The carriage joins a horizontal rail block to a height-adjustable vertical unit that pierces vial caps. Datum: drive screw's axis, along y, at the block's middle.

- Rail block: face x = -7, M3 at y = ±10, z = ±10.
- Nut: on the front face, y = -30.5; spigot 10.2 diameter, 1.5 long; M3 at z = ±8. The screw is 8 mm.
- Travel stops meet the faces y = -30.5 and 29.5.
- Vertical unit: 60° dovetail along z, centred on y = 0. Its root is at x = 16.5, 12 wide, and its top at x = 13.5.
- Clamp jaw: presses the dovetail's front flank. It occupies x = 6 to 16, y = -22 to -6, and rocks on a ledge at y = -9.5, x = 6 to 7.5. Its M4 screw runs along y at x = 10 and pulls 1,500 N.
- Channel round it: 45 high.

Load: 44 N upward at x = 31.5, y = -40. We build 400 a year.

One block has to hold the rail block, nut and dovetail square to each other. I mill it from 6061-T6, in three set-ups, and anodise it. It is 42 high, 1.5 mm clear of the channel above and below.

The rear flank of the dovetail is part of the block. The front side is cut away in steps for the jaw, with the ledge on which it rocks. The dovetail's top seats on the groove's floor, and the face beside it stands back 0.25, so that only the intended faces touch.

The M4 thread is 10 mm deep, two and a half diameters, for the 1,500 N pull. The rail block's screws sit in deep counterbores and are reached from the dovetail side before the vertical unit goes on.

The nut's seat is 10.7 across, so the nut can centre itself before it is tightened. The tight spot is the wall between the 9 mm screw bore and the jaw's bed: 1.5 mm, and only 0.65 mm along the nut seat's 2 mm of depth.

The model, in build123d:

```python
"""Y carriage."""

from collections import namedtuple
from math import radians, tan
from build123d import *

LEFT, RIGHT, FRONT, REAR, DOWN, UP = (Vector(v) for v in ((-1, 0, 0), (1, 0, 0), (0, -1, 0), (0, 1, 0), (0, 0, -1), (0, 0, 1)))
HANGING = (Align.CENTER, Align.CENTER, Align.MAX)
CUT = Mode.SUBTRACT
PITCH = {3: 0.5, 4: 0.7, 5: 0.8, 6: 1, 6.35: 0.907, 12: 1.5}
CORE = {3: 2.5, 4: 3.3, 5: 4.2, 6: 5, 6.35: 5.5, 12: 10.5}
CLEARANCE = {3: 3.4, 4: 4.5, 5: 5.5}
COUNTERBORE = {3: 6.2, 4: 7.8}
CAP_HEAD = {3: 5.5, 4: 7, 5: 8.5}
SHEET, SEAM = 1.52, 0.25
BASE_W, BASE_D, BASE_H, BASE_T = 584, 536, 40, 2.66
FOOT_H = 12
FOOT_SEAT = 3.4
FEET = [(x, y) for x in (-273, 273) for y in (-220, 220)]
BASE = Pos(BASE_W / 2, BASE_D / 2, FOOT_H + BASE_H)
HOUSING = Pos(BASE_W / 2, 384, 330)
DEPTH = 142
BOTTOM = -126
INSIDE, UPRIGHT_T, LAND = 269, 19, 4
HALF_SPAN = INSIDE - LAND
DECK = BASE.position.Z - HOUSING.position.Z
SLOT_BOTTOM = -33
WEB = 89
WEB_T = 8
TROUGH = -8
SHELF, SHELF_FRONT = -43, 14
BEAM_BOTTOM, BEAM_REAR = SHELF - WEB_T, DEPTH - SHEET
X_AXIS, X_MOTOR_AT, X_BLOCK_T, X_RAIL_AT, X_SENSOR_AT = 54, -210, 12, 38, (-162, 22)
RAIL_SEAT = 0.5
X_SEAT = WEB + RAIL_SEAT
LOOP_Y = 117
CHAIN_AT = 25
BOARD_T = 1.6
DISPLAY_AT = (-230, -55)
DISPLAY_LIFT = 5
DISPLAY_HOLES = [(-28, 15), (28, 15)]
CONTROLLER_AT = (-120, 98)
CONTROLLER_LIFT = 10
CONTROLLER_HOLES = [(x, y) for x in (-75, 75) for y in (-36, 33)]
Z_CLIP_AT = (18, 29)
POWER_CLIP_AT = (90, 112)
Rail = namedtuple("Rail", "name length width height waist pitch hole head sink top gap block_w block_l steel_l along across m deep")
X_RAIL = Rail("15, standard", 450, 15, 15, 11, 60, 4.5, 7.5, 5.3, 28, 4.3, 34, 61.4, 39.4, 26, 26, 4, 5)
Y_RAIL = Rail("miniature 12, long", 350, 12, 8, 10, 25, 3.5, 6, 4.5, 13, 3, 27, 45.4, 32.4, 20, 20, 3, 3.5)
Z_RAIL = Rail("miniature 9, standard", 220, 9, 6.5, 7.4, 20, 3.5, 6, 3.5, 10, 2, 20, 28.9, 18.9, 10, 15, 3, 3)
Motor = namedtuple("Motor", "nema side length pitch lead screw torque amps cogging")  # cogging: N mm that the rotor's magnet holds without current
X_MOTOR = Motor(17, 42.3, 48, 31, 20, 481, 0.55, 2, 26)
Y_MOTOR = Motor(17, 42.3, 34, 31, 20, 394, 0.26, 1.3, 16)
Z_MOTOR = Motor(14, 35.2, 34, 26, 8, 253, 0.18, 0.8, 10)
LEAD_HOLE = 9
NUT_PITCH = 16
NUT_FLANGE = 3.5
NUT_SEAT = 10.7
SENSOR_T = 7
SENSOR_PITCH = 16
SENSOR_LIFT = 5
CHAIN_OUTSIDE = (24, 15)
CHAIN_INSIDE = (15, 10)
CHAIN_R = 28
CHAIN_PITCH = 20
CHAIN_H, CHAIN_WALL = 2 * CHAIN_R + CHAIN_OUTSIDE[1], (CHAIN_OUTSIDE[1] - CHAIN_INSIDE[1]) / 2
Z_TRAVEL = 125
OVERRUN = 2
ARM_X, ARM_Y = 220.5, 3
ARM = HOUSING * Pos(ARM_X, ARM_Y, 0)
ARM_L = 384
ARM_H = 61
ARM_WALL = 8
ARM_LEFT = -27.5
ARM_WEB, ARM_ROOM = ARM_LEFT + ARM_WALL, ARM_H / 2 - ARM_WALL
Y_SEAT = ARM_WEB - RAIL_SEAT
FLANGE_LEFT = -45.5
FLANGE_RIGHT = 33
FLANGE_T = 8
CARRIAGE_BACK = X_SEAT - X_RAIL.top - ARM_Y
Y_RAIL_AT = -179
Y_BLOCK_AT = -31.5
Y_SENSOR_AT = (-42, 18.4)
LOOP_ARM_X = -34.5
LOOP_ARM_TOP = TROUGH + CHAIN_H + SHEET
SLIDE = ARM * Pos(0, Y_BLOCK_AT, 0)
SLIDE_BACK, SLIDE_FRONT, SLIDE_H = Y_SEAT + Y_RAIL.top, -30.5, 42
SLIDE_REAR = -Y_BLOCK_AT - OVERRUN
DOVETAIL_ROOT, DOVETAIL_HALF, DOVETAIL_H, DOVETAIL_ANGLE = 16.5, 6, 3, 60
DOVETAIL_TOP, SLIDE_FACE = DOVETAIL_ROOT - DOVETAIL_H, DOVETAIL_ROOT - SEAM
JAW_BED = 6
JAW_FRONT = -22
CLAMP_X = 10
RAISE, LOWER = 30, 5  # the lowest setting keeps the foot above the rinse station and the probe off the tray
LOWEST = 80  # with the stop in its spare hole, for the shorter probes and rinse stations; the foot still clears the upright
JAW_KNEE = 10.5
HEEL = 7.5
Z_LEFT = -15
Z_SIDE = 51
Z_L = 389
Z_WALL = 3
Z_BACK = 46
Z_RIGHT, Z_CLAMP = Z_LEFT + Z_SIDE, 81
Z_ARM = SLIDE * Pos(DOVETAIL_ROOT - Z_LEFT, -Z_SIDE / 2, -Z_CLAMP)
Z_PORTS = [(-11, 4), (32, 4), (32, 47)]
Z_SCREW_AT, Z_RAIL_AT, Z_BLOCK_AT = (14.5, 27.5), (-1, 218), 259
TUBE_CLIP_AT = (28, 290)
PLATE_T = 8
MOTOR_PLATE = 328.5
Z_CAP_T = 4
RIB_FRONT = 4
RIB_BACK = 13.5
RIB_BOTTOM = 215
BODY_BOTTOM = 235
PIN_D = 4
PIN_PARK = (-8, 22)
MOUNT_FRONT = -9
Z_FOOT_T = 5
GUIDE_T = 4
TRAY = BASE * Pos(76, -94, 0)
STUD_SHOULDER = 4
LOCATOR_T = 2.28
LOCATOR_Z = SHEET + STUD_SHOULDER
LOCATOR_TOP = LOCATOR_Z + LOCATOR_T
BOTTLE_AT = (-13, 131)
BOTTLE_BAY = 80
DIVIDERS = [BOTTLE_AT[0] + k * BOTTLE_BAY for k in (-1, 0, 1)]
RINSE_AT = (-188, 123)
POST_PITCH = 17.5
DRAIN_AT = (RINSE_AT[0], RINSE_AT[1] + POST_PITCH)


def square(a, b):
    return [(u, v) for u in (-a / 2, a / 2) for v in (-b / 2, b / 2)]


def row(rail):
    count = int((rail.length - 10) // rail.pitch) + 1
    return [(k - (count - 1) / 2) * rail.pitch for k in range(count)]


Screws = namedtuple("Screws", "frame kind m length grip way points")
CAP, BUTTON, SUNK = "ISO4762", "ISO7380", "ISO10642"
BEAM_PORTS = [(22, -47), (73, -47), (WEB + WEB_T / 2, -24), (WEB + WEB_T / 2, 30)]
NUT_HOLES, SENSOR_HOLES = (-NUT_PITCH / 2, NUT_PITCH / 2), (-SENSOR_PITCH / 2, SENSOR_PITCH / 2)
PLATE_LEVELS = (RIB_BOTTOM - Z_TRAVEL - PLATE_T / 2, MOTOR_PLATE + PLATE_T / 2)
HEIGHT_STOPS = [(Z_LEFT - DOVETAIL_H, Z_SIDE / 2, Z_CLAMP + s * (SLIDE_H / 2 + CAP_HEAD[4] / 2 + way)) for s, way in ((-1, RAISE), (1, LOWER), (1, LOWEST))]
CHAIN_HOLES = (-15.3, 15.3)
CLIP_T, CLIP_REACH = 2.4, 11
SCREWS = {
    "Foot screw": Screws(BASE, CAP, 5, 12, FOOT_SEAT, DOWN, [(x, y, -BASE_H) for x, y in FEET]),
    "Upright screw": Screws(HOUSING, CAP, 5, 16, BASE_T, DOWN, [(s * (INSIDE + UPRIGHT_T / 2), y, DECK) for s in (-1, 1) for y in (4, 66, 128)]),
    "Left beam screw": Screws(HOUSING, SUNK, 4, 35, UPRIGHT_T + LAND, LEFT, [(-HALF_SPAN, y, z) for y, z in BEAM_PORTS]),
    "Right beam screw": Screws(HOUSING, SUNK, 4, 35, UPRIGHT_T + LAND, RIGHT, [(HALF_SPAN, y, z) for y, z in BEAM_PORTS]),
    "X rail screw": Screws(HOUSING, CAP, 4, 16, X_RAIL.height - X_RAIL.sink, FRONT, [(X_RAIL_AT + x, X_SEAT, 0) for x in row(X_RAIL)]),
    "X sensor screw": Screws(HOUSING, CAP, 3, 16, SENSOR_LIFT + SENSOR_T, FRONT, [(X_SENSOR_AT[0] + x, WEB, X_SENSOR_AT[1]) for x in SENSOR_HOLES]),
    "Motor block screw": Screws(HOUSING, CAP, 4, 16, WEB_T, DOWN, [(X_MOTOR_AT + X_BLOCK_T / 2, X_AXIS + y, SHELF) for y in (-14, 14)]),
    "X motor screw": Screws(HOUSING, CAP, 3, 12, 8, RIGHT, [(X_MOTOR_AT, X_AXIS + y, z) for y, z in square(X_MOTOR.pitch, X_MOTOR.pitch)]),
    "Upper cover screw": Screws(HOUSING, BUTTON, 4, 6, SHEET, REAR, [(x, BEAM_REAR, Z_CLIP_AT[1]) for x in (-240, -100, 130, 240)]),
    "Z clip screw": Screws(HOUSING, BUTTON, 4, 8, SHEET + CLIP_T, REAR, [(Z_CLIP_AT[0] - CLIP_REACH, BEAM_REAR, Z_CLIP_AT[1])]),
    "Panel screw": Screws(HOUSING, BUTTON, 4, 6, SHEET, REAR, [(x, BEAM_REAR, z) for x in (-240, 240) for z in (4, -38)]),
    "Lower cover screw": Screws(HOUSING, BUTTON, 3, 6, SHEET, DOWN, [(x, DEPTH - 13, BOTTOM + SHEET) for x in (-240, 0, 240)]),
    "Ledge screw": Screws(HOUSING, BUTTON, 3, 6, SHEET, UP, [(x, SHELF_FRONT + WEB_T / 2, SLOT_BOTTOM - SHEET) for x in (-120, 0, 120)]),
    "Fixed chain screw": Screws(HOUSING, CAP, 3, 6, CHAIN_WALL, UP, [(CHAIN_AT - CHAIN_PITCH / 2, LOOP_Y + y, TROUGH) for y in CHAIN_HOLES]),
    "Power clip screw": Screws(HOUSING, BUTTON, 4, 8, CLIP_T, DOWN, [(POWER_CLIP_AT[0], POWER_CLIP_AT[1] + CLIP_REACH, BEAM_BOTTOM)]),
    "Controller screw": Screws(HOUSING, CAP, 3, 6, BOARD_T, DOWN, [(CONTROLLER_AT[0] - x, CONTROLLER_AT[1] + y, BEAM_BOTTOM - CONTROLLER_LIFT) for x, y in CONTROLLER_HOLES]),
    "Display screw": Screws(HOUSING, BUTTON, 3, 5, BOARD_T, FRONT, [(DISPLAY_AT[0] + x, SHELF_FRONT - DISPLAY_LIFT, DISPLAY_AT[1] + z) for x, z in DISPLAY_HOLES]),
    "X block screw": Screws(ARM, CAP, 4, 12, 7.5, FRONT, [(x, CARRIAGE_BACK, z) for x, z in square(X_RAIL.along, X_RAIL.across)]),
    "X nut screw": Screws(ARM, CAP, 3, 10, NUT_FLANGE, LEFT, [(FLANGE_LEFT, X_AXIS - ARM_Y, z) for z in NUT_HOLES]),
    "Loop arm screw": Screws(ARM, BUTTON, 3, 8, SHEET, UP, [(LOOP_ARM_X, y, ARM_H / 2) for y in (22, 34)]),
    "Moving chain screw": Screws(ARM, CAP, 3, 6, CHAIN_WALL, DOWN, [(LOOP_ARM_X, LOOP_Y - ARM_Y + y, LOOP_ARM_TOP - SHEET) for y in CHAIN_HOLES]),
    "Flange screw": Screws(ARM, CAP, 4, 12, 3.8, FRONT, [(x, FLANGE_T, z) for x in (FLANGE_LEFT + 9, FLANGE_RIGHT - 5.5) for z in (-25, 25)]),
    "Y motor screw": Screws(ARM, CAP, 3, 8, 4, FRONT, [(x, FLANGE_T, z) for x, z in square(Y_MOTOR.pitch, Y_MOTOR.pitch)]),
    "Arm screw": Screws(ARM, CAP, 4, 20, FLANGE_T, REAR, [(x, 0, s * (ARM_H - ARM_WALL) / 2) for x in (-17, 3.5) for s in (-1, 1)]),
    "Y rail screw": Screws(ARM, CAP, 3, 8, Y_RAIL.height - Y_RAIL.sink, RIGHT, [(Y_SEAT, Y_RAIL_AT + y, 0) for y in row(Y_RAIL)]),
    "Y sensor screw": Screws(ARM, CAP, 3, 10, SENSOR_T, RIGHT, [(ARM_WEB, Y_SENSOR_AT[0] + y, Y_SENSOR_AT[1]) for y in SENSOR_HOLES]),
    "End cap screw": Screws(ARM, SUNK, 3, 16, ARM_WALL, DOWN, [(-1, y - ARM_L, -ARM_ROOM) for y in (10, 21)]),
    "Y block screw": Screws(SLIDE, CAP, 3, 8, 5, RIGHT, [(SLIDE_BACK, y, z) for y, z in square(Y_RAIL.along, Y_RAIL.across)]),
    "Y nut screw": Screws(SLIDE, CAP, 3, 10, NUT_FLANGE, FRONT, [(0, SLIDE_FRONT, z) for z in NUT_HOLES]),
    "Clamp screw": Screws(SLIDE, CAP, 4, 25, -DOVETAIL_HALF - JAW_FRONT, FRONT, [(CLAMP_X, -DOVETAIL_HALF, 0)]),
    # These two keep the loosened Z arm from sliding out of its clamp
    "Height stop screw": Screws(Z_ARM, CAP, 4, 6, 0, LEFT, HEIGHT_STOPS[:2]),
    "Z rail screw": Screws(Z_ARM, CAP, 3, 8, Z_RAIL.height - Z_RAIL.sink, FRONT, [(Z_RAIL_AT[0], Z_BACK, Z_RAIL_AT[1] + z) for z in row(Z_RAIL)]),
    "Z block screw": Screws(Z_ARM, CAP, 3, 25, Z_BACK - Z_RAIL.top - RIB_BACK, FRONT, [(Z_RAIL_AT[0] + x, Z_BACK - Z_RAIL.top, Z_BLOCK_AT + z) for x, z in square(Z_RAIL.across, Z_RAIL.along)]),
    "Z nut screw": Screws(Z_ARM, CAP, 3, 10, NUT_FLANGE, DOWN, [(Z_SCREW_AT[0] + x, Z_SCREW_AT[1], BODY_BOTTOM) for x in NUT_HOLES]),
    "Z motor screw": Screws(Z_ARM, CAP, 3, 8, 4.5, DOWN, [(Z_SCREW_AT[0] + x, Z_SCREW_AT[1] + y, MOTOR_PLATE + PLATE_T) for x, y in square(Z_MOTOR.pitch, Z_MOTOR.pitch)]),
    "Plate side screw": Screws(Z_ARM, SUNK, 3, 8, Z_WALL, RIGHT, [(Z_RIGHT - Z_WALL, Z_SCREW_AT[1] + y, z) for z in PLATE_LEVELS for y in (-7, 7)]),
    "Plate rear screw": Screws(Z_ARM, SUNK, 3, 10, Z_SIDE - Z_BACK, REAR, [(-5, Z_BACK, z) for z in PLATE_LEVELS]),
    "Stop pin": Screws(Z_ARM, CAP, PIN_D, 50, 0, UP, [(*PIN_PARK, Z_L + Z_CAP_T)]),
    "Tube clip screw": Screws(Z_ARM, BUTTON, 3, 6, CLIP_T, RIGHT, [(Z_RIGHT, TUBE_CLIP_AT[0], TUBE_CLIP_AT[1] - CLIP_REACH)]),
    "Z cap screw": Screws(Z_ARM, SUNK, 3, 10, Z_CAP_T, UP, [(x, y, Z_L) for x, y in Z_PORTS]),
    "Z foot screw": Screws(Z_ARM, SUNK, 3, 12, Z_FOOT_T, DOWN, [(x, y, 0) for x, y in Z_PORTS]),
    "Guide foot screw": Screws(Z_ARM, SUNK, 3, 8, GUIDE_T, DOWN, [(x, y, -Z_FOOT_T) for x, y in ((-11, -7), (10, -21), (16, -4.5), (31, -4.5))]),
    "Mount screw": Screws(Z_ARM, CAP, 3, 16, 9.5, FRONT, [(0, RIB_FRONT, z) for z in (247, 270)]),
    "Holder screw": Screws(Z_ARM, CAP, 4, 30, 21.5, DOWN, [(0, MOUNT_FRONT / 2, RIB_BOTTOM)]),
    "Divider screw": Screws(TRAY, BUTTON, 3, 8, 2 * SHEET, UP, [(x + 9, BOTTLE_AT[1] + y, LOCATOR_TOP) for x in DIVIDERS for y in (-24, 24)]),
    "Post screw": Screws(TRAY, BUTTON, 5, 25, LOCATOR_T, DOWN, [(x, y, LOCATOR_TOP) for x, y in (RINSE_AT, DRAIN_AT)]),
}


def drill(way, points, d, depth):
    """Holes into a face that looks along way."""
    with Locations(*[Plane(p, z_dir=way) for p in points]):
        Cylinder(d / 2, depth, align=HANGING, mode=CUT)


def thread(way, points, m, depth):
    drill(way, points, m, depth)
    drill(way, points, CORE[m], depth + 2 * PITCH[m])


def seats(name, lift=0, frame=None):
    """A set of screws' points, moved toward the heads, in their own frame or another."""
    s = SCREWS[name]
    shift = s.frame.position - (frame or s.frame).position
    return [Vector(p) + shift + s.way * lift for p in s.points]


def tap(name, through=0, frame=None):
    s = SCREWS[name]
    thread(s.way, seats(name, 0, frame), s.m, through or s.length - s.grip + 1.5 * PITCH[s.m])


def clear(name, sink=0, frame=None):
    """Clearance holes, countersunk or counterbored for the heads."""
    s = SCREWS[name]
    drill(s.way, seats(name, s.grip, frame), CLEARANCE[s.m], s.grip)
    if sink:
        drill(s.way, seats(name, s.grip + sink, frame), COUNTERBORE[s.m], sink)
    if s.kind == SUNK:
        with Locations(*[Plane(p, z_dir=s.way) for p in seats(name, s.grip, frame)]):
            Cone(0, 1.12 * s.m, 1.12 * s.m, align=HANGING, mode=CUT)


def nut_seat(way, at, length, depth=2):
    drill(way, [at], LEAD_HOLE, length)
    drill(way, [at], NUT_SEAT, depth)


def flank(x):
    """Half the dovetail's width at x, from the Y screw."""
    return DOVETAIL_HALF + (DOVETAIL_ROOT - x) / tan(radians(DOVETAIL_ANGLE))


with BuildPart() as carriage:
    with BuildSketch():
        Polygon((SLIDE_BACK, SLIDE_FRONT), (JAW_BED, SLIDE_FRONT), (JAW_BED, -flank(JAW_KNEE)), (HEEL, -flank(JAW_KNEE)), (HEEL, -DOVETAIL_HALF), (DOVETAIL_TOP, -DOVETAIL_HALF),
                (DOVETAIL_TOP, flank(DOVETAIL_TOP)), (SLIDE_FACE, flank(SLIDE_FACE)), (SLIDE_FACE, SLIDE_REAR), (SLIDE_BACK, SLIDE_REAR), align=None)
    extrude(amount=SLIDE_H / 2, both=True)
    nut_seat(FRONT, (0, SLIDE_FRONT, 0), SLIDE_REAR - SLIDE_FRONT)
    clear("Y block screw", 20)
    tap("Y nut screw")
    tap("Clamp screw")

result = carriage.part
```
